- This bracket ties a cart's latch and lifting loop to the nose of its plastic tub.
- Datum: the corner where the tub's flat underside meets its front wall. The wall leans 1.5° forward, and the corner is rounded to 3.6 mm.
- M8 bolts: two through the floor, 36 mm behind the corner and 85 mm each side of the middle; two through the wall, 15 mm up and 42 mm each side.
- The wall is flat for 26 mm of height. One groove in the tub runs along the middle; the next begin about 100 mm each side of it.
- A steel channel, 138 mm long, hangs beneath, from 23 mm ahead of the corner to 17 mm behind it.
- The lowered tub's underside lies on the chassis's cross members. The front one begins 54 mm behind the corner; the latch's strikers, on its front face, are 1 mm thick at the top, 1 mm below the tub, and slope forward to 6 mm at the foot, 13 mm below the tub.
- Lifting puts 230 N upward on the loop, 65 mm ahead of the corner; margin 1.5.
- Outdoors, close to wet soil. 30,000 a year.

The lift acts ahead of the tub, so it also tries to lever the bracket off: 230 N × 65 mm = 15 N·m, or about 415 N on the two floor bolts 36 mm behind the corner. The plate therefore wraps the corner. Its tab on the front wall gives two more bolts, which take part of the upward pull in shear.

It is stamped from 2.28 mm S355 and folded 88.5°, to match the leaning wall. The inside radius of one thickness stays clear of the tub's 3.6 mm corner.

A width of 196 mm fits between the outer grooves. The base reaches 48 mm back, 6 mm short of the front cross member and, as the strikers are only 1.5 mm thick at the level of its underside, over 4 mm clear of them, and the tab ends 2 mm below the top of the flat band. Holes are 9 mm, at least two thicknesses from the bend. The channel is welded under the base before coating.

CAD program (CadQuery, mm):

```python
"""Latch plate. x runs rearward, z up; the brief's corner lies at x = -456, z = -14."""

from math import cos, radians, sin, tan
import cadquery as cq

FLOOR = -14  # underside of the tub, top of the cross members
M8_WIDE = 9
DRAFT = 1.5
NOSE_X = -456
BAND_TOP = 12
PLATE_T, PLATE_REAR, PLATE_Y = 2.28, -408, 98
FLOOR_BOLT_X, FLOOR_BOLT_Y, NOSE_BOLT_Y, NOSE_BOLT_H = -420, 85, 42, 15

PLATE_BEND_X = NOSE_X + PLATE_T * tan(radians(90 - DRAFT) / 2)  # where the tab leaves the plate


def make_latch_plate():
    angle = radians(90 - DRAFT)
    setback = PLATE_BEND_X - NOSE_X
    length = BAND_TOP - FLOOR - PLATE_T - 2 + setback  # tab, from the sharp inside corner
    top_x, top_z = NOSE_X - length * cos(angle), FLOOR + length * sin(angle)
    heel = (NOSE_X - setback, FLOOR - PLATE_T)  # sharp outside corner

    plate = (
        cq.Workplane("XZ")
        .polyline([
            (PLATE_REAR, FLOOR - PLATE_T),
            heel,
            (top_x - PLATE_T * sin(angle), top_z - PLATE_T * cos(angle)),
            (top_x, top_z),
            (NOSE_X, FLOOR),
            (PLATE_REAR, FLOOR),
        ])
        .close()
        .extrude(PLATE_Y, both=True)
    )

    # the bend
    plate = plate.edges("|Y").edges(cq.selectors.NearestToPointSelector((NOSE_X, 0, FLOOR))).fillet(PLATE_T)
    plate = plate.edges("|Y").edges(cq.selectors.NearestToPointSelector((heel[0], 0, heel[1]))).fillet(2 * PLATE_T)

    # free corners of the base and the tab
    plate = plate.edges("|Z and >X").fillet(4)
    plate = plate.faces(">Z").edges("<Y or >Y").fillet(4)

    # bolt holes
    floor = (
        cq.Workplane("XY", origin=(0, 0, FLOOR))
        .pushPoints([(FLOOR_BOLT_X, side * FLOOR_BOLT_Y) for side in (-1, 1)])
        .circle(M8_WIDE / 2)
        .extrude(-2 * PLATE_T)
    )
    front_wall = cq.Plane(
        origin=(NOSE_X, 0, FLOOR),
        xDir=(cos(angle), 0, -sin(angle)),
        normal=(sin(angle), 0, cos(angle)),
    )
    nose = (
        cq.Workplane(front_wall)
        .pushPoints([(-NOSE_BOLT_H, side * NOSE_BOLT_Y) for side in (-1, 1)])
        .circle(M8_WIDE / 2)
        .extrude(-2 * PLATE_T)
    )
    return plate.cut(floor).cut(nose)


result = make_latch_plate()
```
